The sheet hood of a robot's outer arm is open at the rear, so that it can be lifted off past a cable conduit. A separate piece must close the opening and let a natural draught past the motors inside. With a brake, these lose about 45 W, which leaves through the aluminium frame and hood as well as the vents.

Datum: elbow axis, x forward; z from the hood's lower edge.

- Opening: 42.6 mm wide, from z = 0 to the deck at z = 159, and on along the deck to the conduit.
- Frame: an upright flat at x = −52.6, with M4 threads at y = ±12, z = 6.
- Panel: top at z = 159, with an M4 thread at x = −24.
- Conduit fitting: hexagon 39 mm across flats, upright on the panel at x = 8.
- No load but handling. It must come off without disturbing the conduit.
- Yearly need: 120.

Two faces at right angles call for one strip with one bend. I laser-cut it from 1.21 mm 5052, which takes the 1.5 mm inside radius, and paint it.

The strip is 41.6 mm wide and leaves 0.5 mm on each side of the opening. Its upright leg lies on the frame's flat and its tongue on the panel. The tongue's end is cut out on an arc of 24 mm radius round the conduit's axis. The fitting's corners reach 22.5 mm, so the filler slides away to the rear once its three screws are out.

Warm air needs a way in below and a way out above. Twelve slots of 28 × 3 mm stand in two groups of six, whose centres are 82 mm apart in height. Together they open about 980 mm². That is half for the way in and half for the way out. With the air inside 20 K warmer than the room, 82 mm of height draws about 0.07 litres a second through them, which carries off only some 2 W. Frame and hood must shed nearly all the heat. Whether they and the slots together suffice for 45 W has to be tested. The slots leave 6.8 mm of sheet at each edge, and at 3 mm they keep fingers out.

CAD program (CadQuery, mm):

```python
"""Hood filler."""

import math
import cadquery as cq


def polar(radius, angle):
    return radius * math.cos(math.radians(angle)), radius * math.sin(math.radians(angle))


SEAM = 354
OUTER_REAR_R = 58
DECK = 513
COVER_T, BEND_R, COVER_PLAY, COVER_HOLE = 1.21, 1.5, 0.5, 5
HOOD_SCREW_Z = 360
HOOD_GAP = 22  # degrees each side of the rear: with the arm stretched, the hood lifts off past the conduit
FILLER_X, GAP_HALF = round(polar(-OUTER_REAR_R, HOOD_GAP)[0], 1), round(polar(OUTER_REAR_R - COVER_T, HOOD_GAP)[1], 1)
FILLER_SCREW_Y, TONGUE_END, TONGUE_SCREW, TONGUE_R = 12, -12, (-24, 0), 24
FILLER_VENT, FILLER_VENTS = (28, 3), [z + 7 * k for z in (378, 460) for k in range(6)]
FITTING_X = 8

FILLER_HALF, FILLER_BOTTOM = GAP_HALF - COVER_PLAY, COVER_PLAY


def make_hood_filler():
    """Closes the hood's rear and lets air through it; its tongue lies on the user panel"""
    deck = DECK - SEAM
    filler = (
        cq.Workplane("XZ")
        .polyline([(FILLER_X, FILLER_BOTTOM), (FILLER_X + COVER_T, FILLER_BOTTOM), (FILLER_X + COVER_T, deck), (TONGUE_END, deck),
                   (TONGUE_END, deck + COVER_T), (FILLER_X, deck + COVER_T)])
        .close()
        .extrude(FILLER_HALF, both=True)
    )
    for x, z, radius in ((FILLER_X, deck + COVER_T, BEND_R + COVER_T), (FILLER_X + COVER_T, deck, BEND_R)):
        filler = filler.edges("|Y").edges(cq.selectors.NearestToPointSelector((x, 0, z))).fillet(radius)

    tongue_cuts = (
        cq.Workplane("XY", origin=(0, 0, deck))
        .moveTo(FITTING_X, 0).circle(TONGUE_R)
        .moveTo(*TONGUE_SCREW).circle(COVER_HOLE / 2)
        .extrude(COVER_T)
    )
    rear = cq.Workplane("YZ", origin=(FILLER_X, 0, 0))
    screw_holes = (
        rear.pushPoints([(s * FILLER_SCREW_Y, HOOD_SCREW_Z - SEAM) for s in (1, -1)])
        .circle(COVER_HOLE / 2)
        .extrude(COVER_T)
    )
    vents = (
        rear.pushPoints([(0, z - SEAM) for z in FILLER_VENTS])
        .slot2D(*FILLER_VENT)
        .extrude(COVER_T)
    )
    return filler.cut(tongue_cuts).cut(screw_holes).cut(vents)


result = make_hood_filler()
```
